An airlock door has a glass pane in a steel frame, and the two must never touch. We need the layer between them, two per chamber and 200 a year.

Centre everything on the pane, which is 330 x 330 x 15 mm with 5 mm corner radii and weighs 40 N. The frame's flat inner face lies 5 mm from the glass. It has a viewing window 258 mm wide and 268 mm high, with 15 mm corner radii and a cut steel edge.

With the door latched, the airlock's seal pushes the glass toward the frame with 510 N. Under vacuum the glass is drawn up to 1 mm the other way, onto a fixed seat, and the hinges should feel little of that. When the door hangs open, nothing else holds the glass in normal use.

One door faces the room, the other humid chamber gas. Both are wiped with mild disinfectant.

The glass has to float: it moves 1 mm under vacuum while the frame stays on its hinges. Soft closed-cell EPDM sponge, 5 mm thick, fills the gap and takes that movement as 20% of its thickness. A hard spacer would pull the frame along and load the hinges.

The pad is a ring with the pane's outline, so it uses the whole border. The seal's push is then only 510 N/39,800 mm² = 13 kPa, spread evenly over glass that would crack at a hard spot. Adhesive on both faces carries the pane's weight, 40/39,800 = 1 kPa in shear.

The cut-out is 252 x 262 mm, so the sponge stands 3 mm past the frame's edge all round. It keeps the cut steel edge off the glass.

Closed cells do not soak up moisture or disinfectant. The ring is flat and is cut from sheet in one piece.

The model, in OpenSCAD:

```openscad
// Glazing pad. Soft sponge, on which the pane floats in its frame.

$fn = 96;

GLASS = 330;
GLASS_R = 5;
TAPE_T = 5;
DOOR_LIGHT = [258, 268, 15];  // width, height, corner radius
eps = 0.01;

module rounded_rectangle(width, height, r) {
    offset(r = r)
        square([width - 2 * r, height - 2 * r], center = true);
}

module door_pane(t) {
    linear_extrude(t)
        rounded_rectangle(GLASS, GLASS, GLASS_R);
}

difference() {
    door_pane(TAPE_T);
    translate([0, 0, -eps])
        linear_extrude(TAPE_T + 2 * eps)
            rounded_rectangle(DOOR_LIGHT[0] - 6, DOOR_LIGHT[1] - 6, DOOR_LIGHT[2] - 3);
}
```
